Design the back wall of an ATX computer case; 3,000 a year. Origin: front left lower corner, x right, y back, z up. Shell inner faces: x=1.2, z=1.2, z=318.8. Limits: x=198, y=479. At this wall, rails 1 mm thick lie on the roof from x=175.5 and on the floor from x=172.5; the roof rail's lip, x 197 to 198, hangs to z=313.

- Seven card brackets: inner wall face y=464, screw shelf x=122, centres from z=178.5 at 20.32 pitch. M3 at y=469.08, 7.3 below centre. Tongues 10.2x0.8, x 2 to 9.3, ahead of the wall.
- I/O shield: 44.45x158.75, lower left corner (9.76,7.77).
- A swinging supply frame fills x>80 below z=162; its ear, y 478 to 479, also fills x>186 up to z=177. Axis (90,471): 4 mm pivot at z=162.3, taking 15 N sideways; 4.2 mm clinch posts at floor level, x 90/135. A separate brace will join the panel's edge and outer wall past this pivot.
- M3 shell screws: roof x 22.5/87.5/134/168, y=472; left z 20/150, y=472; floor (22.5,471).
- Cover screw M3 (191,250).
- Places for one 25-pin and two 9-pin D-subs, closed until used.
- Exhaust vents that stop a 12 mm finger.

Card brackets need a shelf square to the slots, so the panel is stepped. The slot wall stands at y = 464 and the outer wall at y = 478, with the shelf at x = 122 between them. It is one sheet of 1 mm DX51D zinc-coated steel, turret punched and folded, unpainted for earthing.

Each slot opening is 92 x 14 mm. A lanced strap, 2 mm high, makes the pocket for each bracket's tongue.

Below the step the panel stops at x = 80 to let the supply frame swing. That leaves the upper pivot on a folded lug above a free edge, so the edge gets a flange back to y = 477. A strip along the floor carries the two posts. Clinch posts need a hole just over the shank, so theirs are punched 4.25 mm. Holes of 4.1 mm would be 0.1 mm too small for the 4.2 mm shanks to enter.

Vents are 22 slots 3.4 mm wide and 22 slots 4.5 mm wide, about 3,100 mm2 in all. The D-sub places are knock-outs on two ties each. Their screw ears are 3.2 mm wide, which gives a 4.76 mm jackscrew hexagon 0.78 mm to bear on at each side. Ears 4.4 mm wide would leave it only 0.18 mm. M3 threads are extruded collars with four turns.

The part in CadQuery (millimetres):

```python
"""Rear panel."""

import cadquery as cq

UP, DOWN, LEFT, RIGHT, AFT = "XY", "YX", "ZY", "YZ", "ZX"  # planes that face these ways
T, SHELL_T, R = 1, 1.2, 1  # thicknesses, inside radius
BEND = T + R
RELIEF = 2
LAP = 13  # flange for a screw or spot weld
COLLAR_H = 1.1
CLEAR = 3.4
BRIDGE_L, BRIDGE_W, BRIDGE_H = 16, 4, 2
HEIGHT = 320
SIDE = 198
ROOF = HEIGHT - SHELL_T
RAIL_X = 172.5
RAIL_LIP = 5.8
THUMB_X = 191
THUMB_Z = (250, 90)
PIVOT_D = 4
PLAY = 0.2
SLOT_WALL, PORT_WALL, SHELF_X, STEP_Z, IO_WALL_X = 464, 478, 122, 162.3, 80
REAR = PORT_WALL + T
POST_L = 12
STUD_D = 4.2
CLINCH = 0.05  # a clinch post's hole is this much over its shank
DATUM_Z = 298.5
SHIELD_X, SHIELD_TOP, SHIELD_W, SHIELD_H = POST_L - 2.24, DATUM_Z - 131.98, 44.45, 158.75  # ATX shield window
SLOT_PITCH, SLOT_X, SLOT_W = 20.32, (16, 108), 14
SLOT_Z = [178.5 + k * SLOT_PITCH for k in range(7)]
BLANK_T = 0.8
BLANK_SCREW_Y = 5.08
BLANK_SCREW_Z = -7.3
POCKET_X = 6
VENT_L, VENT_W, VENT_PITCH, VENT_X, VENT_Z, VENTS = 20, 3.4, 7, 137.5, 174, 20
PORT_X, PORTS = 162, [(207.5, 42, 47.04), (257.5, 20, 24.99), (293, 20, 24.99)]  # D-sub 25 and 9: height, cut-out, screw pitch
PORT_W, PORT_EAR, PORT_VENT_Z = 12, 3.2, (VENT_Z, 237)  # the ears' edges bear the jackscrews' hexagons
IO_VENT_L, IO_VENT_W, IO_VENT_PITCH, IO_VENT_AT, IO_VENTS, IO_FLANGE_Z = 18, 4.5, 6.5, (66.5, 84), 22, (9, 145)
EAR_TOP = 177
EAR_X = 186
SPARE_Z = 184.5
SWING_X = 90
SWING_Y = 471
STOP_R = 45
LOW_WASHER = 2.5
CRADLE_Z = (SHELL_T + T + LOW_WASHER, 160.5)


def seats(way, points):
    """Places of screws and the like: where the head bears, with z toward the head."""
    return [cq.Workplane(way, origin=p) for p in points]


REAR_SCREW_Y = 472
SWING_POSTS = seats(UP, [(x, SWING_Y, SHELL_T) for x in (SWING_X, SWING_X + STOP_R)])  # the supply frame's lower pivot and open stop
REAR_SCREWS = [*seats(UP, [(x, REAR_SCREW_Y, HEIGHT) for x in (22.5, 87.5, 134, 168)]),
               *seats(LEFT, [(0, REAR_SCREW_Y, z) for z in (20, 150)]),
               *seats(DOWN, [(x, SWING_Y, 0) for x in (22.5, SWING_X, SWING_X + STOP_R)])]  # the last two go into the swing posts
POCKETS = [cq.Workplane("YZ", origin=(POCKET_X, SLOT_WALL, z)) for z in SLOT_Z]
BLANK_SCREWS = seats(RIGHT, [(SHELF_X + BLANK_T, SLOT_WALL + BLANK_SCREW_Y, z + BLANK_SCREW_Z) for z in SLOT_Z])
CRADLE_PIVOT = seats(UP, [(SWING_X, SWING_Y, CRADLE_Z[1])])


def fold(axis, span, *path, t=T, r=R):
    """Sheet bent at right angles along a path, the metal on the path's left, over a span of the axis."""
    face = [cq.Vector(*p) for p in path]
    left = [cq.Vector(0, 0, t).cross((b - a).normalized()) for a, b in zip(face, face[1:])]
    back = [p + a + b for p, a, b in zip(face, [cq.Vector(), *left], [*left, cq.Vector()])]
    length = span[1] - span[0]
    section = cq.Workplane({"X": "YZ", "Z": "XY"}[axis]).workplane(offset=span[0])
    sheet = section.polyline([*face, *back[::-1]]).close().extrude(length)
    for p, q, a, b in zip(face[1:], back[1:], left, left[1:]):
        for corner, radius in zip((q, p) if a.cross(b).z > 0 else (p, q), (r, r + t)):
            middle = section.plane.toWorldCoords(corner + cq.Vector(0, 0, length / 2))
            sheet = sheet.edges(cq.selectors.NearestToPointSelector(middle.toTuple())).fillet(radius)
    return sheet


def block(x, y, z):
    """A plate or a notch between limits."""
    return cq.Workplane("XY", origin=(x[0], y[0], z[0])).box(x[1] - x[0], y[1] - y[0], z[1] - z[0], centered=False)


def holes(body, places, d=CLEAR, under=0, t=T):
    """Holes in the sheet that lies so far under the seats."""
    for seat in places:
        body = body.cut(seat.workplane(offset=-under).circle(d / 2).extrude(-t))
    return body


def collars(body, places, under, thread=3, t=T, h=COLLAR_H):
    """Extruded and tapped holes in the sheet that lies so far under the seats."""
    for seat in places:
        sheet = seat.workplane(offset=-under)
        body = body.union(sheet.circle((thread + t) / 2).extrude(-t - h))
        body = body.cut(sheet.circle(thread / 2).extrude(-t - h))
    return body


def bridges(body, places):
    """Lanced straps."""
    def strap(place, drop):
        foot, crown = BRIDGE_L / 2, BRIDGE_L / 2 - BRIDGE_H
        outline = [(drop, -foot), (drop - BRIDGE_H, -crown), (drop - BRIDGE_H, crown), (drop, foot)]
        return place.polyline(outline).close().extrude(BRIDGE_W / 2, both=True)

    for place in places:
        body = body.union(strap(place, 0)).cut(strap(place, T))
    return body


low, top, relief = STEP_Z + BEND, ROOF - BEND, IO_WALL_X - BEND - 1
panel = (
    fold("Z", (low, top), (SHELL_T + 0.5, SLOT_WALL), (SHELF_X, SLOT_WALL), (SHELF_X, PORT_WALL), (SIDE - BEND, PORT_WALL))
    .union(fold("Z", (SHELL_T + BEND, low - RELIEF), (SHELL_T, REAR), (SHELL_T, SLOT_WALL), (IO_WALL_X, SLOT_WALL)))
    .union(block((SHELL_T + BEND, IO_WALL_X), (SLOT_WALL, SLOT_WALL + T), (low - RELIEF, low)))
    .cut(block((relief, IO_WALL_X), (SLOT_WALL, SLOT_WALL + T), (0, IO_FLANGE_Z[1] + RELIEF)))
    .union(fold("Z", IO_FLANGE_Z, (IO_WALL_X - 5, SLOT_WALL), (IO_WALL_X, SLOT_WALL), (IO_WALL_X, PORT_WALL - 1)))  # stiffens the edge by the pivots
    .cut(block((EAR_X - 1, SIDE), (PORT_WALL, REAR), (low, EAR_TOP + RELIEF)))
    .union(fold("Z", (EAR_TOP + RELIEF, ROOF - RAIL_LIP - 1), (EAR_X, PORT_WALL), (SIDE - T, PORT_WALL), (SIDE - T, REAR - 5.5)))
    .union(fold("X", (5, SHELF_X - 4), (REAR, ROOF), (SLOT_WALL, ROOF), (SLOT_WALL, top - 1)))
    .union(fold("X", (SHELF_X + 4, RAIL_X + 2), (REAR, top - 1), (REAR, ROOF), (REAR - LAP, ROOF)))
    .union(fold("X", (SHELF_X + 4, EAR_X - 3), (SLOT_WALL, STEP_Z), (REAR, STEP_Z), (REAR, low + 1)))
    .union(fold("X", (IO_WALL_X + 3, SHELF_X - 4), (SLOT_WALL, low + 1), (SLOT_WALL, STEP_Z), (REAR, STEP_Z)))  # upper pivot lug
    .union(fold("X", (5, relief), (SLOT_WALL, 5), (SLOT_WALL, SHELL_T), (REAR, SHELL_T)))
    .union(block((relief, RAIL_X - 1), (SLOT_WALL + BEND, REAR), (SHELL_T, SHELL_T + T)))  # lower pivot arm
)

panel = panel.cut(
    cq.Workplane("XZ", origin=(0, SLOT_WALL + T, 0))
    .pushPoints([(sum(SLOT_X) / 2, z) for z in SLOT_Z])
    .rect(SLOT_X[1] - SLOT_X[0], SLOT_W)
    .pushPoints([(SHIELD_X, SHIELD_TOP - SHIELD_H)])
    .rect(SHIELD_W, SHIELD_H, centered=False)
    .center(*IO_VENT_AT)
    .rarray(1, IO_VENT_PITCH, 1, IO_VENTS)
    .slot2D(IO_VENT_L, IO_VENT_W)
    .extrude(T)
)

for z, length, pitch in PORTS:  # knock-outs, each on two ties, with a slot to prise it by
    port = cq.Workplane("XZ", origin=(PORT_X, REAR, z))
    panel = panel.cut(
        port.rect(PORT_W, length).extrude(T).edges("|Y").fillet(2.5)
        .union(port.slot2D(pitch + PORT_EAR, PORT_EAR, 90).extrude(T))
        .cut(port.rect(PORT_W - 2.4, length - 2.4).extrude(T).edges("|Y").fillet(1.3))
        .cut(port.rect(PORT_W, 1.2).extrude(T))
        .union(port.slot2D(8, 2, 90).extrude(T))
    )
panel = panel.cut(
    cq.Workplane("XZ", origin=(0, REAR, 0))
    .pushPoints([*[(VENT_X, VENT_Z + k * VENT_PITCH) for k in range(VENTS)], *[(PORT_X, z) for z in PORT_VENT_Z]])
    .slot2D(VENT_L, VENT_W)
    .extrude(T)
)

panel = bridges(panel, POCKETS)
panel = holes(panel, CRADLE_PIVOT, PIVOT_D + PLAY, CRADLE_Z[1] - STEP_Z - T)
panel = holes(panel, SWING_POSTS, STUD_D + CLINCH, -T)
panel = collars(panel, REAR_SCREWS[:-2], SHELL_T)
panel = collars(panel, BLANK_SCREWS, BLANK_T)
panel = collars(panel, seats(AFT, [(THUMB_X, REAR, z) for z in (THUMB_Z[0], SPARE_Z)]), 0)

result = panel
```
